- Carries one motor of a racing quadcopter out from the hub; 4,000 a year.
- Datum: hub centre, with the motor axis 109 mm out along x.
- Hub: clamped between two plates by M3 screws at x = 10.8 and 32.5 mm. An M3 board screw passes at 21.6 mm. Identical neighbours lie at 90 degrees on both sides and reach the same centre.
- Motor: on top, up to 29 mm across, four M3 screws from below on a circle of 16 to 19 mm. Its shaft clip needs a space 8 mm across and 1.5 mm deep.
- Three leads run along the top.
- Loads: 15 N of lift with at most 1.5 mm of rise; 100 N up or down without staying bent.
- With the aircraft level against a flat wall at 45 degrees to x, the piece must touch before the motor.
- Mass: 12 g at most.
- Wet grass and concrete. Fibre laminates can't be machined.

The 100 N sets the section. Beside the outer screw hole 4.3 mm of the 7.5 mm root is left. At 5 mm thick in 7075-T6 it yields at 500 × 17.9 / 76.5 = 117 N; 4 mm would give 75 N.

Solid, the arm would weigh over 13 g. A root slot, which also passes the board screw, five pockets in the underside of the 6.2 mm shank and one under the motor bring it to about 10 g. The shank pockets widen toward the motor as the moment falls, with 1.2 mm ribs between them, and the top stays flat for the leads.

The root ends in a right-angled point, 0.1 mm short of each shared flank line, so neighbours butt in a crash. Four radial slots take every motor circle from 16 to 19 mm. The pointed tip runs 21.8 mm past the motor axis; about 20.3 mm is the least that reaches a wall first.

It is routed from sheet on both sides, then anodised.

The part in CadQuery (millimetres):

```python
"""Arm."""

import math
import cadquery as cq

wheelbase = 218
motor_r = wheelbase / 2
stack_pitch = 30.5  # flight controller standard, 30.5 x 30.5 with M3
stack_r = stack_pitch / math.sqrt(2)
inner_screw_r = 10.8
outer_screw_r = 32.5
arm_screws_r = (inner_screw_r, outer_screw_r)
hole_d = 3.2  # ISO 273 close clearance for M3; the clamp's friction holds the arms
lead_in = 0.3
arm_t = 5
shank_w = 6.2
root_w = 7.5  # also the width of the plates' lobes
crotch_r = 9  # between neighbouring roots, and the main plate's lobes above them
root_gap = 0.2  # between the flanks of neighbouring roots, which meet under a blow
root_nose_r = 1.5
root_blend_r = 3
motor_circles = (16, 19)  # 22xx and 23xx motors, M3 on a circle of 16 to 19
slot_angles = (45, 135, 225, 315)
pad_lobe_r = 3
pad_waist = 11.6
pad_waist_r = 4
pad_neck_r = 5
pad_neck_angle = 55
pocket_d = 8
pocket_depth = 1.5
guard_hole_d = 5.2
guard_hole_x = 12
guard_length = 21.8
guard_tip_r = 0.6
guard_flank_r = 21
relief_widths = (3, 3.5, 4, 4, 4)
relief_start = 44
relief_pitch = 12
relief_rib = 1.2
relief_r = 1.4
relief_floor = 1
seat_relief_d = 9
seat_relief_depth = arm_t - pocket_depth - relief_floor
root_slot_w = 4
root_slot_length = 15.2


def polar(r, angle):
    return cq.Vector(r * math.cos(math.radians(angle)), r * math.sin(math.radians(angle)))


def tangent_point(point, centre, r, side):
    """Where a line from the point touches the circle; side 1 is anticlockwise of the point, seen from the centre."""
    away = point - centre
    return centre + polar(r, math.degrees(math.atan2(away.y, away.x) + side * math.acos(r / away.Length)))


def blend_centre(a, ra, b, rb, side):
    """The point that lies ra from a and rb from b; side 1 is to the left of the way from a to b."""
    way = b - a
    turn = math.acos((ra ** 2 + way.Length ** 2 - rb ** 2) / (2 * ra * way.Length))
    return a + polar(ra, math.degrees(math.atan2(way.y, way.x) + side * turn))


def toward(a, b, distance):
    return a + (b - a).normalized() * distance


def arm_blank():
    """The frame's centre is the origin, and the motor lies on +x."""
    motor = cq.Vector(motor_r, 0)
    inner_lobe = motor + polar(motor_circles[1] / 2, slot_angles[1])
    outer_lobe = motor + polar(motor_circles[1] / 2, slot_angles[0])
    tip = motor + cq.Vector(guard_length - guard_tip_r, 0)
    flank = blend_centre(outer_lobe, pad_lobe_r + guard_flank_r, tip, guard_tip_r + guard_flank_r, 1)

    # The root: a right-angled point whose flanks face the neighbours, flared into the crotch
    point = cq.Vector(root_gap / math.sqrt(2), 0)
    crotch = cq.Vector(root_w / 2 + crotch_r, root_w / 2 + crotch_r)
    flare = crotch + polar(crotch_r, 225 + math.degrees(math.asin(root_gap / 2 / crotch_r)))
    boss = cq.Vector(outer_screw_r, 0)
    blend_y = shank_w / 2 + root_blend_r
    blend = boss + cq.Vector(math.sqrt((root_w / 2 + root_blend_r) ** 2 - blend_y ** 2), blend_y)

    # The pad: neck, two lobes and the waist between them
    neck_top = inner_lobe + polar(pad_lobe_r, 90 + pad_neck_angle)
    neck_rise = neck_top.y - shank_w / 2
    neck_foot = neck_top - cq.Vector(neck_rise / math.tan(math.radians(pad_neck_angle)), neck_rise)
    waist = motor + cq.Vector(0, pad_waist / 2 + pad_waist_r)
    crossing = toward(waist, outer_lobe, (outer_lobe - waist).Length * pad_waist_r / (pad_waist_r + pad_lobe_r))
    waist_end = tangent_point(crossing, waist, pad_waist_r, -1)
    lobe_start = tangent_point(crossing, outer_lobe, pad_lobe_r, -1)
    waist_start, lobe_end = (cq.Vector(2 * motor_r - p.x, p.y) for p in (waist_end, lobe_start))

    return (
        cq.Workplane("XY")
        .moveTo(point.x, point.y)
        .lineTo(flare.x, flare.y)
        .radiusArc((crotch.x, root_w / 2), -crotch_r)
        .lineTo(boss.x, root_w / 2)
        .radiusArc(toward(boss, blend, root_w / 2), root_w / 2)
        .radiusArc((blend.x, shank_w / 2), -root_blend_r)
        .lineTo(neck_foot.x, neck_foot.y)
        .lineTo(neck_top.x, neck_top.y)
        .radiusArc(lobe_end, pad_lobe_r)
        .lineTo(waist_start.x, waist_start.y)
        .radiusArc(waist_end, -pad_waist_r)
        .lineTo(lobe_start.x, lobe_start.y)
        .radiusArc(toward(outer_lobe, flank, pad_lobe_r), pad_lobe_r)
        .radiusArc(toward(tip, flank, guard_tip_r), -guard_flank_r)
        .radiusArc((tip.x + guard_tip_r, 0), guard_tip_r)
        .mirrorX()
        .extrude(arm_t)
        .edges("|Z")
        .edges(cq.selectors.BoxSelector(
            (neck_foot.x - 0.1, -shank_w, 0), (neck_foot.x + 0.1, shank_w, arm_t)
        ))
        .fillet(pad_neck_r)
        .edges("|Z")
        .edges("<X")
        .fillet(root_nose_r)
    )


arm = (
    arm_blank()
    .faces(">Z")
    .workplane(origin=(0, 0, arm_t))
    # Two clamp screws; the stack screw passes through a slot between them
    .pushPoints([(r, 0) for r in arm_screws_r])
    .cskHole(hole_d, hole_d + 2 * lead_in, 90)
    .pushPoints([(stack_r, 0)])
    .slot2D(root_slot_length, root_slot_w)
    .cutThruAll()
    # Motor seat: four slots, and a pocket for the shaft's clip
    .center(motor_r, 0)
    .polarArray(sum(motor_circles) / 4, slot_angles[0], 360, len(slot_angles))
    .slot2D((motor_circles[1] - motor_circles[0]) / 2 + hole_d, hole_d)
    .cutThruAll()
    .pushPoints([(0, 0)])
    .hole(pocket_d, pocket_depth)
    .pushPoints([(guard_hole_x, 0)])
    .hole(guard_hole_d)
)

# Reliefs from below, clear of the motor screws' heads
for k, width in enumerate(relief_widths):
    relief = (
        cq.Workplane("XY")
        .box(relief_pitch - relief_rib, width, arm_t - relief_floor, centered=(False, True, False))
        .edges("|Z")
        .fillet(relief_r)
        .translate((relief_start + k * relief_pitch, 0, 0))
    )
    arm = arm.cut(relief)
arm = arm.cut(cq.Workplane("XY", origin=(motor_r, 0, 0)).circle(seat_relief_d / 2).extrude(seat_relief_depth))

result = arm
```
